- Holds a strap adjuster at the top of a back frame. The strap through the adjuster draws the frame's top toward the wearer's shoulder.
- Datum: the point where an M4 screw's axis meets the front of the frame's back plate, 15 mm below the plate's upper edge. The screw has a 12 mm washer.
- The adjuster's bar is 3 mm thick and takes webbing 20 mm wide. It lies level, 26 mm above the datum and 13 mm ahead of it.
- The adjuster must stay on for good, but swing freely.
- Pull: about 80 N, upward and forward, at every step.
- Wet, muddy, sunlit.
- 200 a year.

A short piece of 20 mm webbing, 1 mm thick, fills the adjuster's bar and swings with it. A metal tab would need a bend and a hinge.

The weak point is the screw. A single ply with a hole near its cut end would fray and pull out. I fold the end back on itself and sew it, so the screw goes through two plies with a 4.5 mm hole in each. The fold lies 14.5 mm below the screw, on the side away from the pull, so the screw bears toward a closed fold and not a cut edge. The cut end lies 8 mm above the screw, outside the washer's 6 mm radius. Beside the hole 15.5 mm of width remains in each ply.

Above the screw the webbing bends forward and runs to the bar, goes round it, and is sewn to itself. This end reaches back 15 mm from the bar, which is about what the short span allows.

The model, in CadQuery:

```python
"""Lifter tab, from the side: x runs to the rear, y up and z across the webbing.

The brief's datum, on the plate's front at the screw, is at (106.8, 1467.4, 0). The plate's top leans 3 degrees forward.
"""

import math
import cadquery as cq

CLEAR = {3: 3.4, 4: 4.5, 5: 5.5, 6: 6.6}
RAIL_T = 8
RAIL_X = 118
RAIL_LEAN = 3
RAIL_BOW = [(RAIL_X + 500, 1100, -500), (RAIL_X - 394, 1225, 400)]
RAIL_UPPER = 235  # straight length behind the shoulder blades
PLATE_L = 245
PLATE_T = 1
PLATE_SCREWS = (17, 41, 230)  # above the plate's lower edge
WEB_T = 1
PLY, FOLD, FOLD_HOLE, FOLD_BEYOND = WEB_T + 0.1, 1.8, 14.5, 8  # a doubled end: the room in its fold, from there to its hole, and on to the cut end
SLIDE_BAR, SLIDE_PITCH = 3, 7.5
sin, cos = (lambda a, f=f: f(math.radians(a)) for f in (math.sin, math.cos))


def on(arc, heading, run=0):
    """Where a line with that heading touches an arc, or so far beyond."""
    x, y, r = (*arc, 0)[:3]
    return x + r * sin(heading) + run * cos(heading), y - r * cos(heading) + run * sin(heading)


def arc_at(point, heading, r):
    """The arc that leaves a point with that heading."""
    return point[0] - r * sin(heading), point[1] + r * cos(heading), r


def wider(arc, by):
    return arc[0], arc[1], arc[2] + math.copysign(1, arc[2]) * by


def route(path):
    """A path's straights (start, heading, length) and the turns (angle, radius) between them."""
    arcs, straights = [(*p, 0)[:3] for p in path], []
    for a, b in zip(arcs, arcs[1:]):
        far, step = math.dist(a[:2], b[:2]), b[2] - a[2]
        heading = math.degrees(math.atan2(b[1] - a[1], b[0] - a[0]) - math.asin(step / far))
        straights.append((on(a, heading), heading, math.sqrt(far**2 - step**2)))
    ways = [math.copysign(1, arc[2]) for arc in arcs[1:-1]]
    return straights, [(way * (way * (b[1] - a[1]) % 360), abs(arc[2])) for way, a, b, arc in zip(ways, straights, straights[1:], arcs[1:])]


def spot(path, straight, along, z=0):
    """The plane on a straight of a path: x along it, z to its left."""
    start, heading, _ = route(path)[0][straight]
    return cq.Plane(
        origin=(*on(start, heading, along), z),
        xDir=(cos(heading), sin(heading), 0),
        normal=(-sin(heading), cos(heading), 0),
    )


def laid(path, origin, heading):
    """A piece of path, moved to a point and turned."""
    return [(origin[0] + p[0] * cos(heading) - p[1] * sin(heading), origin[1] + p[0] * sin(heading) + p[1] * cos(heading), *p[2:]) for p in path]


def backward(path):
    return [(*p[:2], *(-r for r in p[2:])) for p in path[::-1]]


def turning(path, way):
    """A piece of path as it is (1), or mirrored so that it turns the other way (-1)."""
    return [(p[0], way * p[1], *(way * r for r in p[2:])) for p in path]


def wrap(bar):
    return (bar + WEB_T) / 2 + 0.1


def eye(bar, back=14):
    """A strap's end, sewn back on itself round a bar at the origin; it arrives under the bar."""
    level = PLY - wrap(bar)
    return [(0, 0, wrap(bar)), (-max(8, 2 * bar), level + 4, -4), (-back, level)]


def tab_to(path, bar, back, d=SLIDE_BAR):
    """A path that runs on to an eye round a bar."""
    return [*path, *laid(eye(d, back), bar, route([path[-1], (*bar, wrap(d))])[0][0][1])]


def doubled(hole, heading, way):
    """A strap's beginning, folded back to its left (1) or right and sewn, so that a screw goes through two plies."""
    return backward(laid(turning(eye(FOLD, FOLD_HOLE + FOLD_BEYOND), -way), on((*hole, -way * wrap(FOLD)), heading, -FOLD_HOLE), heading + 180))


DOUBLED_HOLES = [(0, FOLD_BEYOND, 0, CLEAR[4]), (2, FOLD_HOLE, 0, CLEAR[4])]  # (straight, along it, across, d)


def band(path, t):
    """The edge view of a strap."""
    straights, turns = route(path)

    def face(side):
        """The ends of each straight on one face of the strap, with the middle of each turn between them."""
        points = []
        for k, (start, heading, length) in enumerate(straights):
            points += [on((*start, side), heading), on((*start, side), heading, length)]
            if k < len(turns):
                x, y, r = path[k + 1]
                points.append(on((x, y, r + side), heading + turns[k][0] / 2))
        return points

    there, back = face(-t / 2), face(t / 2)[::-1]
    outline = cq.Workplane("XY").moveTo(*there[0])
    for points in (there, back):
        if points is back:
            outline = outline.lineTo(*back[0])
        outline = outline.lineTo(*points[1])
        for middle, start, end in zip(points[2::3], points[3::3], points[4::3]):
            outline = outline.threePointArc(middle, start).lineTo(*end)
    return outline.close()


PLATE_FOOT = on(wider(RAIL_BOW[1], -RAIL_T / 2), 90 + RAIL_LEAN, RAIL_UPPER - PLATE_L + 2)
UP_PLATE = 90 + RAIL_LEAN


def on_plate(height, off):
    """A point of the side view, so far up the back plate and ahead of its front."""
    return on((*PLATE_FOOT, -PLATE_T - off), UP_PLATE, height)


LIFTER_SLIDE, LIFTER_HEADING = (89, 1499), 133
LIFTER_BAR = on(LIFTER_SLIDE, LIFTER_HEADING, -SLIDE_PITCH)
LIFTER_TAB = tab_to(
    [
        *doubled(on_plate(PLATE_SCREWS[2], WEB_T / 2), UP_PLATE, 1),
        arc_at(on_plate(PLATE_SCREWS[2] + FOLD_BEYOND + 1, WEB_T / 2), UP_PLATE, 4),
    ],
    LIFTER_BAR,
    15,
)
LIFTER_TAB_WIDTH = 20

result = band(LIFTER_TAB, WEB_T).extrude(LIFTER_TAB_WIDTH / 2, both=True)
for straight, along, z, d in DOUBLED_HOLES:
    hole = cq.Workplane(spot(LIFTER_TAB, straight, along, z)).circle(d / 2).extrude((WEB_T + 0.1) / 2, both=True)
    result = result.cut(hole)
```
